A universal motor drives the blade spindle of a biscuit joiner through a right angle; this is the motor's gear. Distances are from the point where the two axes cross.

- Mate: a bevel gear with 38 teeth, module 1, 20 degree pressure angle, teeth 5.5 mm long, cut with a profile shift of −0.35. The reduction must be between 2.6 and 3.2 to 1.
- Motor shaft: 5 mm across, with a flat 0.5 mm deep. At 26 mm it steps up to 8 mm, flush with the bearing's face.
- Behind: the inner ring of a ball bearing, 8 mm bore, 12.5 mm outside, its face at 26 mm.
- In front: an M5 nut whose rear face lies at 13.5 mm; it clamps pinion and bearing together.
- 35,000 rpm idle. A snagged blade puts 1.5 N m on the spindle.
- Runs in grease; 40,000 a year.

Thirteen teeth give 38 / 13 = 2.92 to 1. The snag is then 0.51 N m at the pinion, or 91 N on the teeth at their mean radius of 5.6 mm.

So few teeth would be undercut at the root: on this cone they act like 13.7, where 17 are needed. A profile shift of +0.35 cures this and matches the mate. It also leaves 1.4 mm of metal between tooth root and bore at the small end.

The gear is pressed from steel powder, sintered and hardened. Teeth, hub and flatted bore all lie along the pressing direction, so nothing needs cutting. The flat locates it on the shaft. A hub 10 mm across and 7 mm long spans the gap to the bearing and clears its outer ring.

The hub's rear face has a recess 8.4 mm across and 0.3 mm deep, pressed in with the rest, which clears the shaft's step. The ring may be up to 0.12 mm narrower than its nominal 7 mm; a plain face would then stop on the step and leave the ring loose by that much. With the recess the hub bears on the ring alone, and the nut clamps the whole stack.

The part in FreeCAD (millimetres):

```python
"""Bevel pinion."""

import FreeCAD as App
import Part
from FreeCAD import Vector
from math import acos, atan, cos, hypot, pi, radians, sin, tan

PINION_BORE = 5
MODULE = 1
PINION_TEETH = 13
CROWN_TEETH = 38
SHIFT = 0.35
BACKLASH = 0.22
FRONT_BEARING_X = 26
PINION_TOE = 13.5
HUB_RECESS_D = 8.4
HUB_RECESS_DEPTH = 0.3


def flank(radius, module, shift, backlash):
    """One involute flank from root to tip, as (half thickness, height above the pitch circle); pressure angle 20."""
    involute = lambda r: tan(a := acos(min(radius * cos(radians(20)) / r, 1))) - a
    half = (module * (pi / 2 + 2 * shift * tan(radians(20))) - backlash / 2) / 2 / radius + involute(radius)
    radii = [radius + module * (shift + h) for h in (-1.4, -0.6, 0.2, 1)]
    root, *face = [(r * sin(half - involute(r)), r * cos(half - involute(r)) - radius) for r in radii]
    return [(max(root[0], face[0][0] + 0.04), root[1]), *face]


CONE = MODULE * hypot(PINION_TEETH, CROWN_TEETH) / 2


def bevel_point(teeth, mate, height, scale=1.0):
    """(radius, z) at a height above the pitch cone, whose apex is the origin."""
    cone = atan(teeth / mate)
    return scale * (CONE * sin(cone) + height * cos(cone)), scale * (height * sin(cone) - CONE * cos(cone))


def bevel_teeth(teeth, mate, shift, first=0):
    points = flank(CONE * teeth / mate, MODULE, shift, BACKLASH)
    cone = atan(teeth / mate)
    along = Vector(sin(cone), 0, -cos(cone))
    up = Vector(cos(cone), 0, sin(cone))

    def section(s):
        left, right = (
            [(along * CONE + Vector(0, side * t, 0) + up * h) * s for t, h in points] for side in (-1, 1)
        )
        return Part.Wire([
            Part.LineSegment(left[0], left[1]).toShape(),
            Part.Arc(left[1], left[2], left[3]).toShape(),
            Part.LineSegment(left[3], right[3]).toShape(),
            Part.Arc(right[3], right[2], right[1]).toShape(),
            Part.LineSegment(right[1], right[0]).toShape(),
            Part.LineSegment(right[0], left[0]).toShape(),
        ])

    one = Part.makeLoft([section(0.6), section(1.15)], True, True)
    return [one.rotated(Vector(0, 0, 0), Vector(0, 0, 1), first + 360 * k / teeth) for k in range(teeth)]


def pinion_bore():
    """A round with a flat at low y."""
    start = -FRONT_BEARING_X
    bore = Part.makeCylinder((PINION_BORE + 0.06) / 2, FRONT_BEARING_X, Vector(0, 0, start))
    return bore.common(
        Part.makeBox(
            2 * PINION_BORE, 2 * PINION_BORE, FRONT_BEARING_X,
            Vector(-PINION_BORE, 0.47 - PINION_BORE / 2, start),
        )
    )


def make_bevel_pinion():
    """Its bore has a flat, and a nut draws its hub against the bearing."""
    heel, toe = (bevel_point(PINION_TEETH, CROWN_TEETH, -MODULE * (1.25 - SHIFT), s) for s in (1.1, 0.62))
    back = -MODULE * CROWN_TEETH / 2
    blank = Part.makeCone(heel[0], toe[0], toe[1] - heel[1], Vector(0, 0, heel[1]))
    envelope = Part.makeCylinder(10, -PINION_TOE - back, Vector(0, 0, back))
    hub = Part.makeCylinder(5, back + FRONT_BEARING_X, Vector(0, 0, -FRONT_BEARING_X))
    # Clears the shaft's step, so that the hub bears on the inner ring alone
    recess = Part.makeCylinder(HUB_RECESS_D / 2, HUB_RECESS_DEPTH, Vector(0, 0, -FRONT_BEARING_X))
    return (
        blank
        .multiFuse(bevel_teeth(PINION_TEETH, CROWN_TEETH, SHIFT, 90))
        .common(envelope)
        .fuse(hub)
        .cut(pinion_bore())
        .cut(recess)
        .removeSplitter()
    )


result = make_bevel_pinion()
Part.show(result)
```
